Background: each road wheel of a small tracked robot hangs on a swinging arm, held by a spring strut. This part joins the strut's upper eye to the hull.

Requirements, measured outward from the hull's outer face:
- The hull side is 20 thick, with an M16 thread through it. Nothing may stand out inside.
- The eye has a 12 bore, is 11.6 thick, and its middle lies at 19. It must swing freely as the wheel moves.
- An M10 lock nut with nylon insert, 11.4 high, keeps the eye on.
- The strut pushes with 2.4 kN at its stop, across the part's axis; hard landings add shocks.
- Wet, dirty surroundings.
- Fitted and removed from outside with a spanner.
- 1,200 a year.

It is a cantilever, so the root decides the material. With the load at 19 mm and the thread gripping from 3 mm deep, the 13.6 mm relief sees 2,400 × 22 / 247 = 214 MPa, ignoring the help of the shoulder. S355 would leave a factor of 1.7 for shocks; 42CrMo4 leaves a good deal more. It is turned from bar and zinc-plated.

The M16 end is 19.5 long and stays inside the wall. A 24 mm shoulder beds on the hull and carries the pin out to 13, with flats 21 across for the spanner.

The pin is 11.94 in diameter and 12 long, 0.4 longer than the eye is thick. The nut therefore tightens against the pin's end and the eye stays free. The M10 thread runs on to 39, so the nut's nylon is fully engaged.

The part in FreeCAD (millimetres):

```python
"""Strut stud."""

import FreeCAD as App
import Part
from FreeCAD import Vector

HULL_W = 340
SIDE_T = 20
HULL_X = HULL_W / 2
STRUT_X, EYE_W, EYE_D = 189, 12, 12
STUD_LEN = SIDE_T - 0.5
PITCH = {2.5: 0.45, 3: 0.5, 4: 0.7, 5: 0.8, 6: 1, 8: 1.25, 10: 1.5, 12: 1.75, 16: 2, 24: 1.5}


def turned(points):
    """Revolves a half section (radius, height) about the Z axis."""
    corners = [Vector(r, 0, z) for r, z in points]
    section = Part.Face(Part.makePolygon([*corners, corners[0]]))
    return section.revolve(Vector(0, 0, 0), Vector(0, 0, 1), 360)


def flats(shape, across, z0, z1, reach=60):
    """Cuts two flats, square to X, from z0 to z1."""
    for x in (-across / 2 - reach, across / 2):
        shape = shape.cut(Part.makeBox(reach, 4 * reach, z1 - z0, Vector(x, -2 * reach, z0)))
    return shape


def stud_end(m):
    """The half section of a stud that screws into the hull's side, with its relief."""
    r, relief = m / 2, 2 * PITCH[m] - 1
    return [(0, -STUD_LEN), (r - 1, -STUD_LEN), (r, 1 - STUD_LEN), (r, -relief), (r - 1.2, -relief), (r - 1.2, 0)]


EYE_SEAT = STRUT_X - EYE_W / 2 - HULL_X


def eye_pin():
    """The half section of the pin in a strut's upper eye, with M10 for its nut."""
    r, end = EYE_D / 2 - 0.03, EYE_SEAT + EYE_W
    return [(r, EYE_SEAT), (r, end), (4, end), (4, end + 2.5), (5, end + 2.5), (5, end + 13), (4, end + 14), (0, end + 14)]


p = turned([*stud_end(16), (12, 0), (12, EYE_SEAT), *eye_pin()])
p = flats(p, 21, 3, EYE_SEAT)

result = p
Part.show(result)
```
